- A threaded port through the sheet head of a water tank; two per tank, 6,000 a year.
- Datum: the port's top face, on its own axis; depths run down.
- Head: 2.5 mm 304 stainless. It has a level seat at depth 19, flat over 18.6 mm, with a 14.2 mm hole.
- Fittings, either of: a taper R1/4 valve stud that enters 8.5 mm, give or take 2; or a parallel G1/4 stud that enters 8.5 mm and seals on a washer, 12.2 by 17 mm, on the top face.
- Below: a 304 tube, 8 mm outside with a 0.8 mm wall, starts at depth 26.5, on the axis. The joint must be tight.
- Loads: 9 bar, 13.5 at proof, and spanner torque.
- Carries drinking water or air.

It has to weld to a 304 head and a 304 tube, so I turn it from 304 bar. One Rp1/4 thread, 11 mm deep, takes both the taper and the parallel stud, and the deepest valve stud stops at 10.5 mm.

The top is 18 mm across, so the 17 mm washer sits fully on its face. The 17 mm shank stands on the seat and leaves 0.8 mm all round for the weld. The thread relief ends 5.5 mm above that weld, which keeps heat off the thread; the wall there is 1.7 mm.

A 14 mm pilot, 5 mm long, centres the boss in the hole and shows 2.5 mm inside for a second weld.

The 10 mm spigot ends in a socket 8.1 mm wide and 1.5 mm deep. Its 0.95 mm wall is close to the tube's 0.8 mm, so both melt together. The 6.4 mm bore continues the tube's.

The model, in FreeCAD:

```python
"""Boss."""

import FreeCAD as App
import Part
from FreeCAD import Vector

PAD_Z = 480
G14 = 13.157
BOSS_Z, BOSS_D, BOSS_COLLAR, BOSS_SHANK, BOSS_CHAMFER = 499, 18, 8, 17, 0.4
BOSS_SEAT = BOSS_Z - PAD_Z  # its shoulder stands on the pad
PILOT_D = 14
PILOT_L = 5
BOSS_THREAD, RELIEF_D, RELIEF_W = 11, 13.6, 2.5
TUBE_D, TUBE_WALL = 8, 0.8
TUBE_BORE = TUBE_D - 2 * TUBE_WALL
SPIGOT_D, SPIGOT_L, SOCKET_D, SOCKET_L = 10, 4, TUBE_D + 0.1, 1.5  # the socket sets the tube, and its weld melts it right through
BOSS_L = BOSS_SEAT + PILOT_L + SPIGOT_L


def cylinder(diameter, top, bottom):
    return Part.makeCylinder(diameter / 2, top - bottom, Vector(0, 0, bottom))


relief = cylinder(RELIEF_D, -BOSS_THREAD, -BOSS_THREAD - RELIEF_W)

collar = cylinder(BOSS_D, 0, -BOSS_COLLAR)
top_edges = [e for e in collar.Edges if e.BoundBox.ZMin > -BOSS_CHAMFER]
collar = collar.makeChamfer(BOSS_CHAMFER, top_edges)

shank = cylinder(BOSS_SHANK, -BOSS_COLLAR, -BOSS_SEAT)
pilot = cylinder(PILOT_D, -BOSS_SEAT, -BOSS_SEAT - PILOT_L)
spigot = cylinder(SPIGOT_D, -BOSS_SEAT - PILOT_L, -BOSS_L)

boss = collar.fuse(shank).fuse(pilot).fuse(spigot)
boss = boss.cut(cylinder(TUBE_BORE, 1, -BOSS_L - 1))
boss = boss.cut(cylinder(G14, 0, -BOSS_THREAD))
boss = boss.cut(relief)
boss = boss.cut(cylinder(SOCKET_D, -BOSS_L + SOCKET_L, -BOSS_L))

result = boss
Part.show(result)
```
